- Keeps the magnets of a grinding spindle's motor on their rotor at 7000 rpm.
- Datum: the lower end of the rotor's steel hub, which is 100 mm long.
- Four arc magnets, 146 g each, lie on the hub from 5 to 95 mm. They are 57 mm inside and 67 mm outside, and neighbouring poles are opposite. They stand 150 °C.
- At each end the hub has a collar about 5 mm wide, ground to 67.04 mm, which is to hold this part.
- The stator's bore round it is 70 mm. The rotor must run free in it, yet every tenth of a millimetre between magnets and stator costs torque.
- The field has to pass through to the stator and must not be short-circuited from pole to pole.
- Dry. 50 a year.

Only 1.5 mm lies between magnets and stator. I give 1 mm to the sleeve and leave 0.5 mm as running gap.

The magnets pull outward with 4 × 0.146 kg × (733 rad/s)² × 0.031 m = 9.7 kN in all. Along their 90 mm the wall takes that with 9700 / (2π × 90 mm²) = 17 MPa, and its own weight adds about 5 MPa.

The shrink fit asks for more: 0.04 mm on 67 mm stretches the wall by 0.06%, or about 115 MPa. Type 316 bears that. It also stays non-magnetic after machining, so the field crosses it and isn't led round from pole to pole.

Warmed to 90 °C, the bore grows by 67 × 16 × 10⁻⁶ × 70 = 0.075 mm. The sleeve then slides over the collars, well below the magnets' limit.

A 1 mm wall would give way in a chuck. The sleeve is therefore bored on the end of a thick tube, and its bore is ground while the wall is still thick. Then the outside is turned, with a plug in the bore, and the sleeve is parted off.

The part in CadQuery (millimetres):

```python
"""Rotor sleeve. Warmed to 90 C and shrunk onto the hub's collars, it holds the magnets in at full speed."""

import cadquery as cq

CORE_Z = (320, 420)
ROTOR_D = 69
POLE_D = (57, 67)

bore = POLE_D[1]
d = ROTOR_D
high = CORE_Z[1] - CORE_Z[0]

ring = cq.Workplane("XY").circle(d / 2).circle(bore / 2).extrude(high)

result = ring
```
